This cover closes the encoder end of a servo motor against coolant mist, IP55. Datum: the bracket's rear face, z rearward, y up from the axis.

- **Joint:** 58.8 mm square with corners cut back, a 1.5 mm rubber gasket on it; M3 threads at (±25.5, ±13.5).
- **Inside:** the bracket's raised middle, 51 mm across, to z = 2; board of 47.5 mm diameter with its plug, to z = 16.4; loose wires behind it, to z = 29.
- **Cable:** rises at z = 26.5 in a rubber bush. The bush needs an 8 mm hole below y = 24.5 and a 9 mm bore from there to y = 36.
- **Clamp:** a separate block, 24 mm wide, forms the bore's rear half. It meets you at z = 26.5, with 2.2 mm tapping screws at (±7, 31.5).
- **Bolts:** 8.5 mm heads at (±24.75, ±24.75) must be reachable from behind.

Stay inside a 60 mm square, except at the cable, and within z = 50. The bracket reaches 80 °C. Build: 50,000 a year.

Flame-rated, glass-filled PBT stands the heat and oil, and one moulding replaces several sealed joints. Walls are 2 mm. The body keeps the bracket's cut-back corners all the way, so a key passes to the bolts, and narrows by 0.45 mm a side for draft.

The mouth stands 1.15 mm off the bracket. Two feet of that height touch metal and limit the gasket's squeeze. A lip, 0.6 mm proud, overhangs the joint.

The M3 screws run from the rear face through tubes, 5.8 mm across at the foot. These press on the gasket round each screw. The screws stand on ledges 1.8 mm below the rear panel.

On top, a block holds the front half of the cable's bore, with a notch behind it for the clamp. The 8 mm hole goes through the notch's 1.8 mm floor, so the bush seals there in one unbroken ring. The mould parts at the mouth; a slide from above forms block and bore.

The model, in CadQuery:

```python
"""Cover. Its z runs rearward from the mouth, 1.15 mm behind the brief's datum.

Sizes that end in _at, and body_length, are measured rearward from the motor's mounting face, 64.5 mm ahead of that datum.
"""

import math
import cadquery as cq

flange_w = 60
draft = 1
body_half, top_half, side_half = 29.5, 18.5, 16
knee, knee_r, body_corner = (19.5, 20), 4, 1
frame_end_at = 59.5
band_t = 5
body_length = 99.5
band_end_at = frame_end_at + band_t
gasket_gap = 1.15
cover_at = band_end_at + gasket_gap
cover_length = body_length - cover_at
cover_wall, cover_inset, cover_taper, cover_edge_r = 2, 0.1, 0.45, 0.6
lip_out, lip_h = 0.5, 1.5
panel_half, wing_root, wing_tip, wing_step, ledge_depth = 20.3, 11.3, 8, 0.4, 1.8
cover_screw_x = 25.5
cover_screw_y = 13.5
tube_d, tube_bore_d, tube_taper = 5.8, 3.9, 0.6  # their feet press on the gasket all round the screws
land_t = 0.9
land_length = 17
land_x = body_half - cover_inset - cover_wall
cable_at = 91
block_at = 83
block_w = 24
block_top = 36
notch_w = 24.6
notch_floor = 24.5
notch_wall = 1.8
clamp_screw_x = 7
clamp_screw_y = 31.5
bush_d = 9
bush_foot_d = 8
pilot_hole_d = 1.8
pilot_hole_depth = 6.8
bush_foot = notch_floor - notch_wall


def lean(depth, angle=draft):
    return depth * math.tan(math.radians(angle))


def four(x, y):
    return [(x, y), (-x, y), (-x, -y), (x, -y)]


cover_holes = four(cover_screw_x, cover_screw_y)
clamp_holes = [(clamp_screw_x, clamp_screw_y), (-clamp_screw_x, clamp_screw_y)]


def by_distance(wire):
    return sorted(wire.Vertices(), key=lambda v: math.hypot(v.X, v.Y))


def body_outline(z, inset, corner=body_corner):
    quarter = [(body_half, side_half), knee, (top_half, body_half)]
    upper = quarter + [(-x, y) for x, y in reversed(quarter)]
    points = upper + [(-x, -y) for x, y in upper]
    outline = cq.Workplane("XY", origin=(0, 0, z)).polyline(points).close().offset2D(-inset, "intersection").val()
    outline = outline.fillet2D(corner, by_distance(outline)[4:])
    return outline.fillet2D(knee_r + inset, by_distance(outline)[:4])


def pad(width, length, corner, centre, plane="XY"):
    outline = cq.Workplane(plane, origin=centre).rect(width, length).val()
    return outline.fillet2D(corner, outline.Vertices())


def cover_inset_at(z):
    return cover_inset + cover_taper * z / cover_length


def ledges(z, grow=0):
    """The four corners of the rear face that are let down for the screws."""
    far = body_half + 3
    tip = wing_root + (wing_tip - wing_root) * (far - panel_half) / (body_half - panel_half)
    corner = [(panel_half - grow, wing_root - 0.6 * grow), (far, tip - grow), (far, far), (panel_half - grow, far)]
    return (
        cq.Workplane("XY", origin=(0, 0, z))
        .polyline(corner)
        .close()
        .extrude(ledge_depth)
        .mirror("YZ", union=True)
        .mirror("XZ", union=True)
    )


def notch_block(front, grow=0):
    """The notch in the cover's top rear edge that takes the clamp, from its front wall rearward."""
    depth, height = cover_length + 1 - front, 20
    outlines = [
        pad(notch_w + 2 * out, height + 2 * out, 0.5 + grow, (0, notch_floor + height / 2, z))
        for z, out in ((front, grow), (front + depth, grow + lean(depth)))
    ]
    return cq.Workplane(obj=cq.Solid.makeLoft(outlines, True))


def cover_room():
    """All that is hollow in the cover."""
    ceiling, split = cover_length - cover_wall, cable_at - cover_at
    outlines = [body_outline(z, cover_inset_at(z) + cover_wall, 0.8) for z in (-1, ceiling)]
    bush_wall = (
        cq.Workplane("XZ", origin=(0, notch_floor - notch_wall + 0.4, split))
        .circle(bush_d / 2 + notch_wall)
        .extrude(-(block_top - notch_floor))
    )
    return (
        cq.Workplane(obj=cq.Solid.makeLoft(outlines, True))
        .cut(ledges(ceiling - ledge_depth, cover_wall - 0.5))
        .cut(notch_block(split - notch_wall, notch_wall))
        .cut(bush_wall)
    )


def cable_bore():
    """Seat of the bush: half round in the block, then a shoulder, and whole in the notch's floor, where the bush seals."""
    foot, top, slope = bush_foot - 1, block_top + 1, lean((block_top - notch_floor) / 2, 0.6)
    profile = [
        (0, foot),
        (bush_foot_d / 2 - lean(notch_floor - foot), foot),
        (bush_foot_d / 2, notch_floor),
        (bush_d / 2 - slope, notch_floor),
        (bush_d / 2 + lean(top - notch_floor, 0.6) - slope, top),
        (0, top),
    ]
    return (
        cq.Workplane("XY", origin=(0, 0, cable_at - cover_at))
        .polyline(profile)
        .close()
        .revolve(360, (0, 0, 0), (0, 1, 0))
    )


def cones(points, bottom_r, top_r, height, z=0):
    cone = cq.Solid.makeCone(bottom_r, top_r, height, pnt=cq.Vector(0, 0, z))
    return cq.Workplane("XY").pushPoints(points).eachpoint(lambda loc: cone.moved(loc))


def make_cover():
    split, ledge, block_front = cable_at - cover_at, cover_length - ledge_depth, block_at - cover_at
    block_foot = body_half - cover_wall / 2 - cover_taper

    shell = cq.Solid.makeLoft([body_outline(z, cover_inset_at(z)) for z in (0, cover_length)], True)
    lip = cq.Solid.makeLoft(
        [
            body_outline(0, -lip_out, body_corner + lip_out),
            body_outline(lip_h, lean(lip_h, 4) - lip_out, body_corner + lip_out),
        ],
        True,
    )
    cover = cq.Workplane(obj=shell).faces(">Z").edges().fillet(cover_edge_r).union(cq.Workplane(obj=lip))

    # Rear face: a tall panel, two lower wings, four screw ledges
    wings = (
        cq.Workplane("XY", origin=(0, 0, cover_length - wing_step))
        .rarray(2 * panel_half + body_half, 1, 2, 1)
        .box(body_half, flange_w, wing_step, centered=(True, True, False))
    )
    cover = cover.cut(ledges(ledge)).cut(wings)

    # Fixed half of the cable clamp
    block_length = split - block_front + 2
    block = cq.Solid.makeLoft(
        [
            pad(block_w + 2 * side, block_length, 1, (0, y, block_front - front + block_length / 2), "XZ")
            for y, side, front in (
                (block_foot, lean(block_top - block_foot), lean(block_top - block_foot, 5)),
                (block_top, 0, 0),
            )
        ]
    )
    cover = cover.union(cq.Workplane(obj=block)).faces(">Y").edges().fillet(cover_edge_r)
    cover = cover.cut(notch_block(split)).cut(cover_room()).cut(cable_bore())

    cover = cover.union(cones(cover_holes, tube_d / 2, (tube_d + tube_taper) / 2, ledge - 1))
    cover = cover.cut(cones(cover_holes, tube_bore_d / 2, (tube_bore_d - tube_taper) / 2, ledge))

    lands = cq.Workplane("XY").rarray(2 * land_x + land_t, 1, 2, 1).rect(land_t, land_length).extrude(-gasket_gap)
    cover = cover.union(lands)

    pilot_foot_r = pilot_hole_d / 2 - lean(pilot_hole_depth, 0.5)
    cover = cover.cut(cones(clamp_holes, pilot_foot_r, pilot_hole_d / 2, pilot_hole_depth, split - pilot_hole_depth))

    cores = (
        cq.Workplane("XY", origin=(0, 0, split))
        .pushPoints([(side * (block_w / 2 - 2), clamp_screw_y) for side in (-1, 1)])
        .placeSketch(cq.Sketch().rect(1.4, 5).vertices().fillet(0.5))
        .extrude(-5.5, taper=0.6)
    )
    return cover.cut(cores)  # cored


result = make_cover()
```
